- Closes the rear of a servo motor's stator housing and carries the floating bearing, encoder and power connector.
- Datum: front joint face, z = 0; rear joint z = 40; y up.
- Housing: bore 74, M4 threads at (±34.3, ±24.3), dowel at (37.2, -14.8).
- Cover: bore 74, M3 screws at (±31.5, ±31.5), dowel at (-37.2, -14.8). O-rings 71.5 x 1.5 at both joints.
- Bearing 32 x 10 from z = 25, then 2.9 mm of springs and shim: 65 N radially, 135 N axially.
- Encoder: 58 mm, on a face at z = 41, pilot 26 mm, M3 screws at x = ±24.5.
- Connector: 25.7 mm square foot at x = -15, z = 13.5, y = 39.8; M3 screws 19.8 apart; leads enter beneath.
- Stator: 68 mm across up to z = 6, with a 13 mm round recess at (-5.4, 36.8); two plugs, 6 x 11 and 6 x 6, reach z = 29 on a 27 mm radius at 60 and 30 degrees.
- One M4 earth terminal. Splashes. 10,000 a year.

This much shape in one piece calls for a casting: A380, die-cast, then turned from both ends and milled where the connector sits.

A 3 mm web at z = 24 to 27 carries a 39 mm hub, which leaves 3.5 mm round the bearing. The seat is H6, so the outer ring can slide under its springs. One curved window in the web lets both plugs through after the shield is screwed down; a second passes the connector's leads.

Each end has a 73.96 mm spigot, 6 mm long, with an O-ring groove. Cored wells take the M4 heads down to z = 6.5, and further wells even out the corners.

The connector's seat is milled flat at y = 39.8, over a 14 mm hole for the leads. A rib inside keeps the two inner screw holes blind, so they can't leak. The earth terminal has its own boss with a 10 mm spot face, left free of paint. The encoder stands on the hub and two bosses, all faced together.

CAD program (build123d, mm):

```python
"""Rear shield.

z = 0 is the front joint face. A name that ends in _AT is a distance from the face of the motor's front flange, 139 ahead of that joint.
"""

from math import cos, radians, sin, tan
from build123d import *

STOCK = 0.5  # left on cast faces that are machined
LEAD_IN = 0.5
SEAM = 0.4  # chamfer round the castings' machined faces
DRAFT_OUT, DRAFT_IN, DRAFT_PIN, DRAFT_LOW = 0.7, 1.4, 1, 3
CAST_FILLET, ROOT_FILLET, TIP_FILLET = 1, 0.8, 0.5  # at walls; at ribs and bosses; at the floors of cored pockets
PITCH = {3: 0.5, 4: 0.7, 5: 0.8}
CLEARANCE = {3: 3.4, 4: 4.5, 6: 6.6}
HOLE_LEAD, RUN_OUT = 0.3, 2  # chamfer of tapped and reamed holes; pitches drilled past a thread
REAR_DOWEL = (37.2, -14.8)
COVER_DOWEL = (-REAR_DOWEL[0], REAR_DOWEL[1])
DOWEL_D = 3
DOWEL_DEPTH = 3.3
DOWEL_DRILL = 2.8
REAMER_ROOM = 0.6
DOWEL_SLIP_D = 3.3  # at the front joint: the spigot centres, the dowel only clocks
BORE_D, SPIGOT_D, SPIGOT_L, SPIGOT_BORE = 74, 73.96, 6, 69
GROOVE_D, GROOVE_W, GROOVE_FROM = 71.6, 2, 2.2
FLANGE_W = 90
FLANGE_DRAFT = 2
RECESS_DRAFT = 5
BODY_W = 80
SHIELD_AT = 139
COVER_AT = 179
SHIELD_L = COVER_AT - SHIELD_AT
REAR_CLIP = 10
WEB_FRONT, WEB_REAR = 24, 27
WINDOW_W, PLUG_WINDOW, LEAD_WINDOW = 11.5, (28, 67), (118, 137)  # in the web: the angles of their ends' centres
SHIELD_HUB_D, SHIELD_HUB_END, SHIELD_OPENING = 39, 41, 26
SHIELD_SCREW_X = 34.3
SHIELD_SCREW_Y = 24.3
WELL_D, WELL_FLOOR = 8, 6.5  # cored wells over the screws
LOBE_X, LOBE_Y, LOBE_WELL_D = 25.4, 32.4, 5.6  # wells that even out the wall
WELL_TAIL, SIDE_TAIL, WELL_TAIL_D, LOBE_FLOOR = (21.5, 34.4), (35.5, 20), 4.6, 6  # widens the shield's wells toward the flats
EARTH_R = 26
EARTH_ANGLE = 225
EARTH_TOP = 31
EARTH_BOSS_W = 9
EARTH_SEAT_D = 10  # spot-faced, and masked against the paint
ENCODER_BOSS_W, ENCODER_THREAD = 7, 7
COVER_SCREW_XY = 31.5
COVER_THREAD = 9
SOCKET_X = 15
POWER_AT = 152.5
PAD_Y, PAD_W, PAD_R = 39.8, 27.5, 3.5  # milled seat under a foot
WAY_D = 14
WAY_INBOARD = 1.2
WAY_FLOOR = 25
SCREW_RIB_R, SCREW_RIB_Y = 4.5, 35  # keeps the inner foot screws' holes blind
FOOT_HOLES = 19.8
FOOT_THREAD = 6
REAR_BEARING, REAR_BEARING_AT = (12, 32, 10), 164  # 6201, floating
FLOAT_PLAY = 0.01
WAVES = 3
WAVE_T = 0.35
WAVE_H = 1.7
SHIM_T = 0.5
WAVE_AT = REAR_BEARING_AT + REAR_BEARING[2]
SHIM_AT = WAVE_AT + WAVE_H + (WAVES - 1) * WAVE_T
SOCKET_R = 27
ENCODER_D = 58
UNIT_SCREW_R = 24.5


def corners(x, y):
    return [(x, y), (-x, y), (-x, -y), (x, -y)]


def polar(radius, angle, *z):
    return (radius * cos(radians(angle)), radius * sin(radians(angle)), *z)


def lean(depth, angle):
    return depth * tan(radians(angle))


CAST_W = BODY_W + 2 * lean(SHIELD_L + STOCK, DRAFT_OUT)  # shield and cover at their partings
SHIELD_SCREWS = corners(SHIELD_SCREW_X, SHIELD_SCREW_Y)
LOBES = corners(LOBE_X, LOBE_Y)
COVER_SCREWS = corners(COVER_SCREW_XY, COVER_SCREW_XY)
FOOT_SCREWS = corners(FOOT_HOLES / 2, FOOT_HOLES / 2)
ENCODER_SCREWS = [(UNIT_SCREW_R, 0), (-UNIT_SCREW_R, 0)]
EARTH_SCREW = polar(EARTH_R, EARTH_ANGLE)
POWER_PAD = Plane((-SOCKET_X, PAD_Y, POWER_AT - SHIELD_AT), x_dir=(-1, 0, 0), z_dir=(0, 1, 0))
FRONT_FACE = Plane((0, 0, 0), x_dir=(1, 0, 0), z_dir=(0, 0, -1))


def half_section(points):
    """A half section through (radius, z) or (radius, z, fillet), to be revolved about z."""
    with BuildSketch(Plane.XZ) as section:
        with BuildLine():
            Polyline([p[:2] for p in points], close=True)
        make_face()
        for r, z, radius in (p for p in points if len(p) == 3):
            fillet(section.vertices().sort_by_distance((r, z, 0))[0], radius)
    return section.sketch


def ring_section(bore, outside, start, end):
    return half_section([(bore / 2, start), (outside / 2, start), (outside / 2, end), (bore / 2, end)])


def inside_of(contour):
    """All that lies between a contour and the axis."""
    return half_section([(0, contour[0][1]), *contour, (0, contour[-1][1])])


def clipped_square(width, clip, z=0):
    with BuildSketch(Plane.XY.offset(z)) as square:
        Rectangle(width, width)
        chamfer(square.vertices(), clip)
    return square.sketch


def spigot_contour(face, way, diameter=SPIGOT_D, length=SPIGOT_L):
    """From a spigot's bore over its end to the joint face at z = face; it points along way."""
    r, end = diameter / 2, face + way * length
    return [(SPIGOT_BORE / 2 - 1, end), (r - LEAD_IN, end), (r, end - way * LEAD_IN), (r, face)]


def spigot_stock(face, way, **size):
    """All that lies outside a spigot and its joint face."""
    contour = spigot_contour(face, way, **size)
    r, end = contour[0]
    return half_section([*contour, (FLANGE_W, face), (FLANGE_W, end + way), (r, end + way)])


def ring_groove(face, way):
    return ring_section(GROOVE_D, BORE_D + 1, face + way * GROOVE_FROM, face + way * (GROOVE_FROM + GROOVE_W))


def circles(plane, places, diameter):
    with BuildSketch(plane) as sketch:
        with Locations(*places):
            Circle(diameter / 2)
    return sketch.sketch


def core_pin(diameter, tip, root, draft=DRAFT_PIN):
    """The room of a cored hole: its diameter at z = tip, widening toward z = root."""
    with BuildPart() as pin:
        revolve(inside_of([(diameter / 2, tip, TIP_FILLET), (diameter / 2 + lean(abs(root - tip), draft), root)]))
    return pin.part


def blind_holes(plane, places, diameter, depth, drill, deeper):
    """The room of chamfered holes under a plane, each with its drilled end and the drill's point."""
    r, end = diameter / 2, -depth - deeper
    pilot = [(drill / 2, -depth), (drill / 2, end)] if deeper else []
    with BuildPart() as hole:
        revolve(half_section([(0, 0), (r + HOLE_LEAD, 0), (r, -HOLE_LEAD), (r, -depth), *pilot, (0, end - 0.3 * drill)]))
    with BuildPart() as holes:
        with Locations(plane):
            with Locations(*places):
                add(hole.part)
    return holes.part


def tapped_holes(plane, places, size, depth):
    return blind_holes(plane, places, size, depth, size - PITCH[size], RUN_OUT * PITCH[size])


def dowel_hole(plane, place):
    return blind_holes(plane, place, DOWEL_D, DOWEL_DEPTH, DOWEL_DRILL, REAMER_ROOM)


def dowel_slip_hole(plane, place):
    return blind_holes(plane, place, DOWEL_SLIP_D, DOWEL_DEPTH, DOWEL_SLIP_D, 0)


def from_front(places):
    """Places as they lie on FRONT_FACE."""
    return [(x, -y) for x, y in places]


def pad_outline(pad, open_ended=False):
    with BuildSketch(pad) as seat:
        RectangleRounded(PAD_W, PAD_W, PAD_R)
        if open_ended:
            Rectangle(PAD_W, PAD_W / 2 + 1, align=(Align.CENTER, Align.MAX))
    return seat.sketch


def rim(part, z):
    """The outer edges of the joint face at z."""
    return max(part.faces().filter_by(Plane.XY).filter_by_position(Axis.Z, z - 0.01, z + 0.01), key=lambda f: f.area).outer_wire().edges()


SEAT_FLOOR = SHIM_AT + SHIM_T - SHIELD_AT
REAR_SEAT_R = (REAR_BEARING[1] + FLOAT_PLAY) / 2
REAR_SEAT = [(REAR_SEAT_R + 2 * LEAD_IN, WEB_FRONT - LEAD_IN), (REAR_SEAT_R, WEB_FRONT + LEAD_IN),
             (REAR_SEAT_R, SEAT_FLOOR), (SHIELD_OPENING / 2, SEAT_FLOOR), (SHIELD_OPENING / 2, SHIELD_HUB_END + 1)]
ENCODER_SEAT = [(ENCODER_D / 2 + 2, SHIELD_HUB_END + 1), (ENCODER_D / 2 + 1, SHIELD_HUB_END), (SHIELD_OPENING / 2 + LEAD_IN, SHIELD_HUB_END),
                (SHIELD_OPENING / 2 - LEAD_IN, SHIELD_HUB_END - 2 * LEAD_IN)]


def way_core():
    """The room of the slide that cores the power leads' hole."""
    with BuildPart() as core:
        extrude(circles(POWER_PAD.offset(1), [(-WAY_INBOARD, 0)], WAY_D - STOCK), amount=WAY_FLOOR - PAD_Y - 1, taper=DRAFT_LOW)
    return core.part


def rear_shield_casting():
    front, back = -SPIGOT_L - STOCK, SHIELD_L + SPIGOT_L + STOCK
    web, hub_end, floor = WEB_FRONT, SHIELD_HUB_END + STOCK, SEAT_FLOOR - STOCK
    spigot_r, seat_r, opening_r = BORE_D / 2 + STOCK, REAR_SEAT_R - STOCK, SHIELD_OPENING / 2 - STOCK
    root_r = spigot_r + lean(SPIGOT_L, FLANGE_DRAFT)
    with BuildPart() as casting:
        extrude(clipped_square(CAST_W, REAR_CLIP, SHIELD_L + STOCK), amount=-SHIELD_L - 2 * STOCK, taper=DRAFT_OUT)
        revolve(inside_of([(spigot_r, front), (root_r, -STOCK), (root_r, SHIELD_L + STOCK), (spigot_r, back)]))
        revolve(inside_of([
            (SPIGOT_BORE / 2, front), (SPIGOT_BORE / 2 - lean(web - front, DRAFT_IN), web, CAST_FILLET),  # bay for the winding's end
            (seat_r, web), (seat_r - lean(floor - web, DRAFT_IN), floor, 1),
            (opening_r, floor), (opening_r - lean(hub_end - floor, DRAFT_LOW), hub_end),
            (SHIELD_HUB_D / 2, hub_end), (SHIELD_HUB_D / 2 + lean(hub_end - WEB_REAR, DRAFT_IN), WEB_REAR, CAST_FILLET),  # bearing hub
            (SPIGOT_BORE / 2 - lean(back - WEB_REAR, DRAFT_IN), WEB_REAR, CAST_FILLET), (SPIGOT_BORE / 2, back)]), mode=Mode.SUBTRACT)
        with BuildSketch(Plane.XY.offset(WEB_REAR)):  # encoder bosses
            with PolarLocations(UNIT_SCREW_R - 2, 2):
                SlotCenterToCenter(4, ENCODER_BOSS_W)
        extrude(amount=hub_end - WEB_REAR, taper=FLANGE_DRAFT)
        fillet(casting.edges(Select.NEW).filter_by_position(Axis.Z, 0, hub_end - 1), ROOT_FILLET)
        with BuildSketch(Plane.XY.offset(WEB_REAR)):  # earth boss
            with PolarLocations(EARTH_R - 2.5, 1, EARTH_ANGLE):
                SlotCenterToCenter(5, EARTH_BOSS_W)
        extrude(amount=EARTH_TOP + STOCK - WEB_REAR, taper=DRAFT_LOW)
        fillet(casting.edges(Select.NEW), ROOT_FILLET)
        extrude(circles(Plane.XY.offset(web), [(FOOT_HOLES / 2 - SOCKET_X, SCREW_RIB_Y)], 2 * SCREW_RIB_R), amount=-web, taper=DRAFT_PIN)
        with BuildSketch(Plane.XY.offset(WEB_REAR)):
            for start, end in (PLUG_WINDOW, LEAD_WINDOW):
                SlotArc(Edge.make_circle(SOCKET_R, start_angle=start, end_angle=end), WINDOW_W)
        extrude(amount=web - WEB_REAR, taper=RECESS_DRAFT, mode=Mode.SUBTRACT)
        tails = corners(*WELL_TAIL)
        short_tails = [tails.pop(1), *corners(*SIDE_TAIL)]  # these reach just past the web
        for places, tip, level in ((SHIELD_SCREWS, WELL_D, WELL_FLOOR), (LOBES, LOBE_WELL_D, LOBE_FLOOR), (tails, WELL_TAIL_D, LOBE_FLOOR), (short_tails, WELL_TAIL_D, web - 3.5)):
            with Locations(*places):
                add(core_pin(tip, level, back), mode=Mode.SUBTRACT)
        add(way_core(), mode=Mode.SUBTRACT)
    return casting.part


with BuildPart() as shield:
    add(rear_shield_casting())
    for face, way in ((0, -1), (SHIELD_L, 1)):
        revolve(spigot_stock(face, way), mode=Mode.SUBTRACT)
        revolve(ring_groove(face, way), mode=Mode.SUBTRACT)
        chamfer(rim(shield.part, face), SEAM)
    revolve(inside_of(REAR_SEAT), mode=Mode.SUBTRACT)
    revolve(inside_of(ENCODER_SEAT), mode=Mode.SUBTRACT)
    web, back = Plane.XY.offset(WEB_FRONT), Plane.XY.offset(SHIELD_L)
    extrude(circles(Plane.XY, SHIELD_SCREWS, CLEARANCE[4]), amount=WELL_FLOOR, mode=Mode.SUBTRACT)
    add(dowel_slip_hole(FRONT_FACE, from_front([REAR_DOWEL])), mode=Mode.SUBTRACT)
    add(tapped_holes(back, COVER_SCREWS, 3, COVER_THREAD), mode=Mode.SUBTRACT)
    add(dowel_hole(back, [COVER_DOWEL]), mode=Mode.SUBTRACT)
    extrude(circles(web, [EARTH_SCREW], 4), amount=EARTH_TOP - WEB_FRONT, mode=Mode.SUBTRACT)
    extrude(circles(Plane.XY.offset(EARTH_TOP), [EARTH_SCREW], EARTH_SEAT_D), amount=2 * STOCK, mode=Mode.SUBTRACT)
    add(tapped_holes(Plane.XY.offset(SHIELD_HUB_END), ENCODER_SCREWS, 3, ENCODER_THREAD), mode=Mode.SUBTRACT)
    extrude(pad_outline(POWER_PAD, open_ended=True), amount=2, mode=Mode.SUBTRACT)
    extrude(circles(POWER_PAD, [(-WAY_INBOARD, 0)], WAY_D), amount=WAY_FLOOR - PAD_Y, mode=Mode.SUBTRACT)
    add(tapped_holes(POWER_PAD, FOOT_SCREWS, 3, FOOT_THREAD), mode=Mode.SUBTRACT)

result = shield.part
```
